An incubator's inner door is a sheet frame that closes on a soft silicone gasket. We want a sliding bar on its left side wall: down, it pulls the frame in by the last 1.5 mm and holds it; lifted 14 mm, it frees it.

Depths are in front of the cabinet's face, heights from mid-door.

- The side wall runs from 8 to 25 mm.
- Two rivets stand on its outside at 18 mm depth and 45 mm up and down. Their necks are 5 mm in diameter and 2.6 mm long, of which a spring washer takes 0.6 mm.
- Two fixed tongues, 2 mm thick, sit 89 mm up and down. They span 7 to 12 mm depth and end 0.4 mm from the wall.
- Glass panes, which swing forward, begin 24 mm inward of the wall's outside. The closed outer door leaves 40.8 mm of depth.

Fingers lift the bar with about 20 N, an estimate still to be tested. The place gets hot in sterilising nights at 130 °C. Make 800 a year.

One flat bar can carry both hooks, so they always move together. It is laser cut from 2 mm 304, which fills the rivet necks together with the washer, then bent and tumbled. The strip is 23 mm wide and 237 mm long.

- **Slots:** 5.2 x 19.2 mm on 5 mm necks give the 14 mm travel and stop it at both ends.
- **Hooks:** each notch has a 5 mm mouth at the rear edge. With the bar up, the 2 mm tongue stands in this mouth and the door swings free. On the way down, a ramp of 12° pulls the frame in by 2 mm, more than the 1.5 mm asked.
- **Hold:** above the ramp, 4 mm of the hook is parallel to the travel, so the gasket's push can't drive the bar up.
- **Finger tabs:** two tabs, 11 mm wide, bend across the front of the frame. They pass its edge with 2 mm clearance and end 10 mm short of the glass, which can therefore open past them.

The model, in build123d:

```python
"""Latch bar."""

from itertools import pairwise
from build123d import *

INNER_Y = -8
INNER_D = 17
LATCH_T, LATCH_LIFT, LATCH_HOOK, RIVET_Y, RIVET_ZS, LATCH_TABS = 2, 14, 89, -18, (-45, 45), (-116.5, 109.5)
Z = Vector(0, 0, 1)
CUT = Mode.SUBTRACT


def block(xs, ys, zs, mode=Mode.ADD):
    with Locations(tuple(sum(span) / 2 for span in (xs, ys, zs))):
        Box(*(abs(b - a) for a, b in (xs, ys, zs)), mode=mode)


def prism(points, z0, z1, plane=Plane.XY, mode=Mode.ADD):
    with BuildSketch(plane.offset(z0)) as outline:
        Polygon(*points, align=None)
    extrude(outline.sketch, z1 - z0, dir=plane.z_dir, mode=mode)


def slots(size, spots, plane, angle=0):
    with BuildSketch(plane) as outline, Locations(*spots):
        SlotOverall(*size, rotation=angle)
    extrude(outline.sketch, 4, both=True, mode=CUT)


def fold(plane, line, t, span, r=None):
    """Sheet bent square along a line, with its thickness to the left, over a span of the plane's normal."""
    r, points = r or t, [Vector(point) for point in line]
    left = [Z.cross(b - a).normalized() for a, b in pairwise(points)]
    other = [point + t * way for point, way in zip(points, [left[0], *(a + b for a, b in pairwise(left)), left[-1]])]
    with BuildSketch(plane.offset(span[0])) as section:
        Polygon(*points, *other[::-1], align=None)
        for (a, b), *corners in zip(pairwise(left), points[1:], other[1:]):
            for corner, radius in zip(corners, (r + t, r) if a.cross(b).Z > 0 else (r, r + t)):
                fillet(section.vertices().sort_by_distance(corner)[0], radius)
    extrude(section.sketch, span[1] - span[0], dir=plane.z_dir)


front = INNER_Y - INNER_D
with BuildPart() as p:
    block((-LATCH_T, 0), (front, -2), (LATCH_TABS[0] - 5.5, LATCH_TABS[1] + 5.5))
    for z in LATCH_TABS:
        fold(Plane.XY, [(-LATCH_T, front + 3), (-LATCH_T, front - 4), (14, front - 4)], LATCH_T, (z - 5.5, z + 5.5))
    slots((LATCH_LIFT + 5.2, 5.2), [(RIVET_Y, z - LATCH_LIFT / 2) for z in RIVET_ZS], Plane.YZ, 90)
    for z in (-LATCH_HOOK, LATCH_HOOK):  # hooks with a ramp of 12 degrees
        low = z - LATCH_LIFT - 2.5
        prism([(-12.5, z + 2), (-12.5, low), (0, low), (0, low + 5), (-5, low + 5), (-7, z - 2), (-7, z + 2)], -3, 0, Plane.YZ, CUT)

result = p.part
```
